Four flexible blades on a robot vacuum's brush roller beat dust from the floor and sweep it towards the middle. The roller turns at 1,290 rpm with its axis 18.5 mm above the floor, and each blade should press 0.5 mm into it. A jam can put 0.2 N m on a single blade.

The roller's core is a tube of 17 mm diameter. Its bore narrows from 11 mm at the ends to 9.6 mm in the middle, and is 9.8 to 10.1 mm at the blades' windows. For each blade it has a V-shaped groove 2 mm wide and 2 mm deep. The groove is 60 mm long, with its point trailing its ends by 9 mm as the roller turns. Two windows, 9 to 21 mm either side of the point, go through to the bore. The tunnel round the roller has a radius of 20.8 mm. Worn blades should be replaceable. 200,000 a year.

Rubber bends over hard floors and small stones, and a pressed rubber part suits this thin, simple shape.

The blade measures 2 mm round the roller, which makes its sloping arms 1.9 mm thick, and it fills the groove but for about 0.05 mm on each side. Its tip is at 19 mm radius, which is 0.5 mm more than the axis height and 1.8 mm short of the tunnel. From the core's surface it stands 10.5 mm free, enough to fold back. In a jam the tip force is 200 / 19 = 10.5 N.

The V follows the groove, and its arms slope about 17°, which moves dirt towards the middle.

Two tongues, each 12 mm long, pass through the windows. Inside the bore they widen by 0.6 mm on each side into barbs. The rubber squeezes through the 2 mm window and spreads behind it, so the blade holds without glue and can be pulled out when worn. The barbs' outer faces lie 0.03 to 0.2 mm inside the bore's tapered surface, so the blade sits with little slack.

CAD program (FreeCAD, mm):

```python
"""Roller blade. Stands in a groove of the core; the barbs of its two tongues spread inside the core's bore.
The origin is on the roller's axis, at the middle of the blade's length; x runs along the roller, z out through the blade."""

import math
import FreeCAD as App
import Part
from FreeCAD import Vector

DRAFT = 0.6  # degrees, the taper of the core's bore; the blade itself has none
LEAN = math.tan(math.radians(DRAFT))
roller_r = 19
core_r = 8.5
roller_ends = (-70.5, 74)
blade_half = 30
blade_sweep = 4.5
blade_t = 2
blade_seat, blade_tongue = 2, (9, 21)  # depth of a blade's groove; where its tongues go through the core's wall


def prism(face, z0, z1):
    """The sketch at z0, extruded to z1."""
    return face.translated(Vector(0, 0, z0)).extrude(Vector(0, 0, z1 - z0))


def block(x0, x1, y0, y1, z0, z1):
    return Part.makeBox(x1 - x0, y1 - y0, z1 - z0, Vector(x0, y0, z0))


def pair(shape):
    """A feature of the right side, and its mirror image."""
    return [shape, shape.mirror(Vector(0, 0, 0), Vector(1, 0, 0))]


cap_l = 6
cap_spigot_r = 5.5
core_ends = roller_ends[0] + cap_l, roller_ends[1] - cap_l
blade_barb_r = cap_spigot_r - LEAN * (core_ends[1] - blade_tongue[0]) - 0.03


def chevron(t):
    """A blade's plan, t thick along y; square to its arms it is 4% thinner."""
    x, y = blade_half, blade_sweep
    points = [(-x, -y - t / 2), (0, y - t / 2), (x, -y - t / 2), (x, t / 2 - y), (0, y + t / 2), (-x, t / 2 - y)]
    return Part.Face(Part.makePolygon([Vector(*p, 0) for p in [*points, points[0]]]))


def along_roller(r, z=0):
    """A cylinder along the roller, in a blade's frame."""
    rod = Part.makeCylinder(r, 80, Vector(0, 0, -40))
    return rod.rotated(Vector(0, 0, 0), Vector(0, 1, 0), 90).translated(Vector(0, 0, z))


def blade_foot(top=roller_r):
    """A blade down to the floor of its groove, with its two tongues."""
    plan = prism(chevron(blade_t), 2.4, top)
    tongue = plan.common(block(*blade_tongue, -8, 8, 0, core_r))
    return plan.cut(along_roller(core_r, -blade_seat)).multiFuse(pair(tongue)).removeSplitter()


blade = blade_foot(roller_r + 1).common(along_roller(roller_r))
barb = prism(chevron(blade_t + 1.2), 2.4, core_r).common(block(*blade_tongue, -8, 8, 0, core_r))
blade = blade.multiFuse(pair(barb.common(along_roller(blade_barb_r)))).removeSplitter()

result = blade
Part.show(result)
```
